Keeps dust and crumbs out of the gears at the root of a robot's thumb. Datum: the thumb's bend axis, with z along the thumb and −y toward its pad.
- Inside it moves a metal frame with square edges: up to z 14 it is 17.4 mm wide and reaches back to y 16.2, farther out it is 16.6 mm wide and reaches back to y 13.5. The 13 mm motor in it reaches back to y 16.5.
- Outer end: a plastic cover begins at z 33.5 with a flange 22.6 mm wide and 1.3 mm thick; beyond it the cover is 20.2 × 21 mm.
- Root: bonded into a rubber mound on the palm, whose mouth is about 33 mm across inside and ends at z 3.6.
- The thumb bends by 60° and swings through 90°, about an axis along y at z −15. The boot is drawn with the thumb almost straight, 59° from the far end of its swing. With both at their limits, the way from root to flange along the outside grows from 33 to 65 mm.
- The drives must not feel it: they have little torque to spare.
- For service it comes off the thumb by hand, together with the palm's skin.
- One per hand, 500 a year.

A plain sleeve would have to stretch from 33 to 65 mm, to double its length, and would fight the motors. So the boot is a bellows, which unfolds before it stretches. Four deep folds between round ridges hold 59 mm of rubber on the sides and back. The last 6 mm come from the palm's mound leaning over or from stretch, a tenth at most.

On the pad's side the thumb folds inward as it bends, and only the swing needs spare length: the way there grows from 31 to about 43 mm. The folds are shallower there, but hold 44 mm, and the root is cut back.

The wall is 1 mm of soft NBR. The valleys stay about 0.8 mm or more clear of the middle of the frame's sides, and 0.3 mm clear of the motor's back. The frame's edges are square, and rounder valleys would cut into them: the first by about 0.2 mm at the back, the last two by about 0.1 mm. So the valleys have full corners, which stay about 0.2 mm clear of the edges. That alone would take about 4 mm of rubber out of the folds at the back corners, so the ridges between the valleys are fuller too, and make up for it.

As the boot folds, the rubber can still touch the frame's edges and rub there. So the frame's designer is asked to break its long outer edges by 0.3 mm, from its root up to the cover.

At the outer end a thicker cuff is moulded 0.5 mm smaller than the cover all round, about 5%. Stretched on, it hooks behind the flange and holds without glue.

It is pressed between two mould halves round a loose core, and stripped off that core by stretching.

The model, in build123d:

```python
"""Thumb boot. A bellows of soft rubber. Its root is bonded in the mound of the palm skin; its thick cuff is stretched on the thumb's cover and hooks behind the flange, without glue."""

import math
from bisect import bisect
from functools import cache
from itertools import accumulate
from build123d import *

PITCH = 20.5
DRAFT = 1.5
THUMB_COVER = [(33.5, -10.2, 10.2, -2.75, 18.5, 5, 5), (43, -10, 10, -2.6, 18.1, 4.8, 4.7), (52, -9.85, 9.85, -2.4, 16.9, 4.6, 4.1), (61, -9.7, 9.7, -2.2, 14.5, 4.4, 3.6)]
COVER_FLANGE = [(33.5, -11.3, 11.3, -3.85, 19.6, 4.7, 4.7), (34.8, -11.25, 11.25, -3.8, 19.55, 4.7, 4.7)]  # the boot's cuff hooks behind it
BOOT_ROOT = [(-7, -16, 15.8, -8.3, 23.8, 2, 2), (-2, -16.1, 16.1, -8.4, 23.8, 2, 2)]
BOOT_RIDGES = [(3, -16.1, 16.1, -8.4, 23.8, 2.1, 2.1), (11.8, -15.8, 15.8, -7.4, 23.6, 2.5, 3.8), (19.6, -14.7, 14.7, -6.3, 22.5, 3.1, 4), (27, -13.7, 13.7, -5.2, 21.6, 3.6, 4.4),
               (34.2, -12.3, 12.3, -4.8, 20.6, 4.6, 4.6)]
BOOT_VALLEYS = [(-10.4, 10.4, -7, 18.2, 4.4, 7), (-9.8, 9.8, -3.8, 17.6, 3.6, 5.4), (-9.6, 9.6, -2, 17.3, 4.4, 4.4), (-9.6, 9.6, -1.6, 17.3, 4.4, 4.4)]  # their full corners clear the frame's square edges
BOOT_CUFF = [(35.6, -12.1, 12.1, -4.6, 20.4, 4.6, 4.6), (37.2, -11.5, 11.5, -4.05, 19.75, 4.7, 4.7), (39, -10.7, 10.7, -3.3, 18.9, 4.8, 4.8)]
BOOT_WALL, CUFF_STRETCH = 1, 0.5  # the cuff is moulded so much smaller than the cover, all round


def polar(r, angle, about=(0, 0)):
    return about[0] + r * math.cos(math.radians(angle)), about[1] + r * math.sin(math.radians(angle))


def heading(a, b):
    return math.degrees(math.atan2(b[1] - a[1], b[0] - a[0]))


def belt(*circles):
    """The face inside a belt laid anticlockwise round circles (u, v, r); it passes outside one of negative radius, and 0 is a corner."""
    runs = []
    for (*a, ra), (*b, rb) in zip(circles, circles[1:] + circles[:1]):
        out = heading(a, b) - math.degrees(math.acos((ra - rb) / math.dist(a, b)))
        runs.append((polar(ra, out, a), polar(rb, out, b), out))
    edges = []
    for (*centre, r), before, run in zip(circles, runs[-1:] + runs, runs):
        if r:
            turn = (run[2] - before[2]) % 360 - 360 * (r < 0)
            edges.append(Edge.make_three_point_arc(before[1], polar(r, before[2] + turn / 2, centre), run[0]))
        edges.append(Edge.make_line(*run[:2]))
    return Face(Wire(edges))


def outline(*corners):
    """The face inside corners (u, v) or (u, v, radius), anticlockwise."""
    circles = []
    for a, (u, v, *r), b in zip(corners[-1:] + corners, corners, corners[1:] + corners[:1]):
        come, go = heading(a, (u, v)), heading((u, v), b)
        turn = (go - come + 180) % 360 - 180
        r = math.copysign(r[0], turn) if r else 0
        circles.append((*polar(r / math.cos(math.radians(turn / 2)), come + turn / 2 + 90, (u, v)), r))
    return belt(*circles)


def across(face, x0, x1=None):
    """A face drawn as (y, z), from x0 to x1, or x0 wide about the middle."""
    x0, x1 = (-x0 / 2, x0 / 2) if x1 is None else (x0, x1)
    return Solid.extrude(Plane.YZ.offset(x0) * face, (x1 - x0, 0, 0))


def cut(*tools):
    add(list(tools), mode=Mode.SUBTRACT)


def section(z, x0, x1, y0, y1, n0, n1, groove, mid, side, spans):
    """The outline at height z: two arches that lean in by the draft from the widest line at y = mid; side keeps one of them."""
    x, half, edges = (x0 + x1) / 2, (x1 - x0) / 2, {}
    for way, high, power in ((-1, y0 - mid, n0), (1, y1 - mid, n1)):
        lean, fine = min(math.tan(math.radians(1.5 * DRAFT)) * abs(high), 0.6 * half), []
        for k in range(401):
            t = k * math.pi / 400
            rise = math.sin(t) ** (2 / power) if 0 < k < 400 else 0
            u = x + (half - lean * rise) * math.copysign(abs(math.cos(t)) ** (2 / power), math.cos(t))
            dip = groove * math.cos(math.pi * u / PITCH) ** 4 if way > 0 and abs(u) < 1.5 * PITCH else 0
            fine.append(Vector(u, mid + (high - dip) * rise, z))
        run = [0, *accumulate((b - a).length for a, b in zip(fine, fine[1:]))]
        spots = [(bisect(run, s := run[-1] * k / spans) - 1, s) for k in range(1, spans)]
        points = [fine[0], *(fine[i] + (fine[i + 1] - fine[i]) * ((s - run[i]) / (run[i + 1] - run[i])) for i, s in spots), fine[-1]]
        ends = [Vector(-lean, k * high, 0).normalized() * (run[-1] / spans) for k in (1, -1)]
        edges[way] = Edge.make_spline(points, ends, parameters=list(range(spans + 1)), scale=False)
    return Wire([edges[side], Edge.make_line((x0, mid, z), (x1, mid, z))] if side else list(edges.values()))


def even(rows, count):
    """Rows at even steps, on curves that pass through the given ones and never overshoot them."""
    steps = [math.hypot(b[0] - a[0], max(abs(v - u) for u, v in zip(a[1:5], b[1:5]))) for a, b in zip(rows, rows[1:])]
    rates = [[(v - u) / h for u, v in zip(a, b)] for a, b, h in zip(rows, rows[1:], steps)]
    slopes = [rates[0], *([2 * p * q / (p + q) if p * q > 0 else 0 for p, q in zip(a, b)] for a, b in zip(rates, rates[1:])), rates[-1]]
    out = []
    for i in range(count):
        s, k = i * sum(steps) / (count - 1), 0
        while k < len(steps) - 1 and s > steps[k]:
            s, k = s - steps[k], k + 1
        t, h = s / steps[k], steps[k]
        out.append([(1 + 2 * t) * (1 - t) ** 2 * a + t * (1 - t) ** 2 * h * p + t * t * (3 - 2 * t) * b + t * t * (t - 1) * h * q
                    for a, b, p, q in zip(rows[k], rows[k + 1], slopes[k], slopes[k + 1])])
    return out


def body(rows, wall=0, dome=0, side=0, mid=0, past=(0, 0), spans=12, count=16):
    """A smooth solid along Z through rows. wall: the room that far inside it; dome: its top is closed over that height; past: it runs on beyond its ends."""
    rows = [(*r, 0)[:8] for r in rows]
    near = [(rows[max(k - 1, 0)], rows[min(k + 1, len(rows) - 1)]) for k in range(len(rows))]
    rows = [(r[0], *(r[i] + wall * math.hypot(1, (b[i] - a[i]) / (b[0] - a[0])) * (1 if i % 2 else -1) for i in range(1, 5)), *r[5:]) for r, (a, b) in zip(rows, near)]
    for end, inner, more in ((0, 1, -past[0]), (-1, -2, past[1])):
        k = more / (rows[end][0] - rows[inner][0])
        rows[end] = (*(v + k * (v - u) for u, v in zip(rows[inner][:5], rows[end][:5])), *rows[end][5:])
    if dome:
        z, x0, x1, y0, y1, *rest = rows.pop()
        rows += [(z - dome + (dome - wall) * math.sqrt(1 - f * f), x0 * f, x1 * f, mid + (y0 - mid) * f, mid + (y1 - mid) * f, *rest)
                 for f in (1, 0.99, 0.97, 0.93, 0.87, 0.8, 0.7, 0.6, 0.5, 0.4, 0.3, 0.2, 0.12)]
    return Solid.make_loft([section(*r, mid, side, spans) for r in even(rows, count)])


THUMB_MID = 7.75


def boot_rows(steps=16):
    """From ridge to ridge the boot dips into a round valley with upright flanks."""
    rows = list(BOOT_ROOT)
    for (z0, *a), valley, (z1, *b) in zip(BOOT_RIDGES, BOOT_VALLEYS, BOOT_RIDGES[1:]):
        for k in range(steps):
            t, dip = k / steps, math.sin(math.pi * k / steps) ** 2
            rows.append((z0 + (z1 - z0) * (t + 0.95 * math.sin(4 * math.pi * t) / (4 * math.pi)), *(u + (v - u) * dip for u, v in zip(a if t < 0.5 else b, valley))))
    return [*rows, BOOT_RIDGES[-1]]


def boot_face(rows, inward):
    """The rows of the face that lies so far inside the middle of the wall."""
    face = []
    for a, row, b in zip([rows[0], *rows], rows, [*rows[1:], rows[-1]]):
        slopes = [(b[i] - a[i]) / (b[0] - a[0]) for i in range(1, 5)]
        shift = inward * math.sin(math.atan(slopes[1]))
        face.append([row[0] + shift, *(v + s * shift + way * inward * math.hypot(1, s) for v, s, way in zip(row[1:5], slopes, (1, -1, 1, -1))), *row[5:]])
    return face


def boot_loft(rows):
    return Solid.make_loft([section(*row, 0, THUMB_MID, 0, 14) for row in even(rows, 80)])


@cache
def boot_outside():
    """Its root is cut back on the pad's side, where it folds; 3.7 of it still lie in the mound there."""
    return boot_loft(boot_face(boot_rows() + BOOT_CUFF, -BOOT_WALL / 2)) & across(outline((-11, 0.3), (26, -6.8), (26, 45), (-11, 45)), 40)


@cache
def boot_room():
    folds = boot_face([*boot_rows(), (COVER_FLANGE[-1][0] + 0.05, *BOOT_RIDGES[-1][1:])], BOOT_WALL / 2)
    folds[0][0] -= 1
    return boot_loft(folds).fuse(body(THUMB_COVER[:2], CUFF_STRETCH, mid=THUMB_MID, count=2, spans=16))


with BuildPart() as boot:
    add(boot_outside())
    cut(boot_room())

result = boot.part
```
